This tube joins a water cannon's barrel to its nozzle head, at 1 MPa and 17 L/s. With z along the flow from the tilt axis, the barrel offers a shoulder at z 116, a spigot of 69.88 mm to z 129 and 63.88 mm to z 139.8, with a 61 × 2 O-ring round the thinner step at z 136, and four holes at z 123 for the 5.5 mm points of M8 screws; a vane ring of 56.08 mm diameter, 25 long, is pushed forward by 2.6 kN; and a ring 9 mm thick with a 64 mm bore must be clocked by a 4 mm screw point and clamped by a tip with an M62 × 1.5 thread and room for a 61 × 2 O-ring. Hands in wet gloves fit it, and 120 are made a year.

Everything here is round and on one axis, so I turn the part from 6061 tube.

The rear socket has two bores, 70 and 64 mm, that fit the barrel's stepped spigot. Four M8 threads in its 8 mm wall take the screws. The water tries to blow the body off with π × 32² × 1 MPa = 3.2 kN; over four 5.5 mm points that is 34 MPa in shear.

A 56 mm bore holds the vane ring by a heavy press fit, 0.08 mm tight. It ends at z 165 in a step to 50 mm, so the thrust goes into solid metal and not into the fit.

Outside, a shoulder at z 188 and a 63.88 mm seat take the clamped ring, with a slot 4 by 6 mm for the screw's point. The O-ring groove and the M62 thread with its relief follow.

Eight flutes, 2.5 mm deep, give wet gloves a grip.

The model, in build123d:

```python
"""Nozzle body."""

from math import cos, dist, pi, radians, sin, sqrt
from build123d import *

SLIP = 0.06  # a side, on pilots between hard-anodised pieces: the two coats take 0.04 of it. Bearing seats, press fits and threads are masked
NOZZLE_REAR = 116
SPIGOT_R = (35, 32)
SPIGOT_STEP = 129
COUPLING_R = 43
DOGS = {6: (4, 3), 8: (5.5, 4)}
DOG_Z = 123
DOG_WAYS = [(1, 0, 0), (-1, 0, 0), (0, 1, 0), (0, -1, 0)]
VANE_Z, VANE_R, THROAT_R, RING_Z, RING_WEB, RING_BORE, NOZZLE_END = (140, 165), 28, 25, (188, 208), 197, 64, 242
TIP_THREAD = (62, 1.5)  # the tip screws on the nozzle body and clamps the red ring's web
NOZZLE_OUT = [(COUPLING_R - 1.5, NOZZLE_REAR), (COUPLING_R, NOZZLE_REAR + 1.5), (COUPLING_R, 160), (35, 168), (35, RING_Z[0]), (RING_BORE / 2 - SLIP, RING_Z[0]), (RING_BORE / 2 - SLIP, 217),
              (TIP_THREAD[0] / 2, 218), (TIP_THREAD[0] / 2, NOZZLE_END - 1), (TIP_THREAD[0] / 2 - 1, NOZZLE_END)]
NOZZLE_IN = [(SPIGOT_R[0] + 0.6, NOZZLE_REAR), (SPIGOT_R[0], NOZZLE_REAR + 1), (SPIGOT_R[0], SPIGOT_STEP + 0.5), (SPIGOT_R[1] + 0.8, SPIGOT_STEP + 0.5), (SPIGOT_R[1], SPIGOT_STEP + 2.5),
             (SPIGOT_R[1], VANE_Z[0]), (VANE_R + 0.5, VANE_Z[0]), (VANE_R, VANE_Z[0] + 0.5), (VANE_R, VANE_Z[1]), (THROAT_R, VANE_Z[1]), (THROAT_R, NOZZLE_END)]
NOZZLE_GROOVES = [(212, 2.7, 30.45), (218, 3, 29.8)]  # the tip's O-ring and thread relief
RING_DOG = ((RING_Z[0] + RING_WEB) / 2, 29.3, 6)  # a dog-point screw in a short slot clocks the red ring: place, floor, length
NOZZLE_FLUTES = (8, 16, 40.5)  # count, width, floor


def outline(points):
    """A face through the points. A third number is the radius of the arc that leads to that point, counter-clockwise if positive."""
    edges = []
    for a, b in zip(points[-1:] + points, points):
        chord = dist(a[:2], b[:2])
        if chord > 1e-6 and len(b) == 2:
            edges.append(Edge.make_line(a[:2], b))
        elif chord > 1e-6:
            bulge = (abs(b[2]) - sqrt(max(b[2] ** 2 - chord ** 2 / 4, 0))) / chord * (1 if b[2] > 0 else -1)
            crown = ((a[0] + b[0]) / 2 + bulge * (b[1] - a[1]), (a[1] + b[1]) / 2 - bulge * (b[0] - a[0]))
            edges.append(Edge.make_three_point_arc(a[:2], crown, b[:2]))
    face = Face(Wire(edges))
    return face if face.normal_at().Z > 0 else -face


def backward(points):
    arcs = [p[2:] for p in points[1:]] + [()]
    return [(*p[:2], *(-r for r in arc)) for p, arc in zip(points, arcs)][::-1]


def half_section(outside, inside=None):
    """Half of a round piece, from its outer and inner lines of (radius, z)."""
    return Plane.XZ * outline(outside + backward(inside or [(0, outside[0][1]), (0, outside[-1][1])]))


def band(r0, r1, z0, z1):
    return half_section([(r1, z0), (r1, z1)], [(r0, z0), (r0, z1)])


def polar(radius, count, start=0):
    return [(radius * cos(radians(start) + 2 * pi * k / count), radius * sin(radians(start) + 2 * pi * k / count)) for k in range(count)]


def facing(at, way):
    return Location(Plane(at, z_dir=way))


def at_height(points, z):
    return Locations(*[(x, y, z) for x, y in points])


def hole(d, depth, bore=None, sink=None):
    """A hole down from each location, with a counterbore (diameter, depth) or a 90 degree countersink."""
    mouth = [(d / 2, -bore[1]), (bore[0] / 2, -bore[1]), (bore[0] / 2, 0)] if bore else [(d / 2, (d - sink) / 2), (sink / 2, 0)] if sink else [(d / 2, 0)]
    add(Solid.revolve(half_section([(d / 2, -depth), *mouth]), 360, Axis.Z), mode=Mode.SUBTRACT)


def groove(start, width, floor, mouth=None):
    revolve(band(*sorted((floor, mouth or floor + 5)), start, start + width), Axis.Z, mode=Mode.SUBTRACT)


def key_outline(width, length):
    end = (length - width) / 2
    return outline([(width / 2, -end, width / 2), (width / 2, end), (-width / 2, end, width / 2), (-width / 2, -end)])


def dog_places(radius):
    return [facing(Vector(way) * radius + (0, 0, DOG_Z), way) for way in DOG_WAYS]


def ring_slot():
    z, floor, long = RING_DOG
    return Plane.YZ.offset(-floor) * Pos(0, z) * key_outline(DOGS[6][0], long)


count, width, floor = NOZZLE_FLUTES
with BuildPart() as body:
    revolve(half_section(NOZZLE_OUT, NOZZLE_IN), Axis.Z)
    for size in NOZZLE_GROOVES:
        groove(*size)
    with at_height(polar(floor + width / 2, count, 180 / count), RING_Z[0]):
        hole(width, RING_Z[0] - NOZZLE_REAR)
    with Locations(*dog_places(COUPLING_R)):
        hole(8, COUPLING_R - SPIGOT_R[0] + 1)
    extrude(ring_slot(), -5, mode=Mode.SUBTRACT)

result = body.part
```
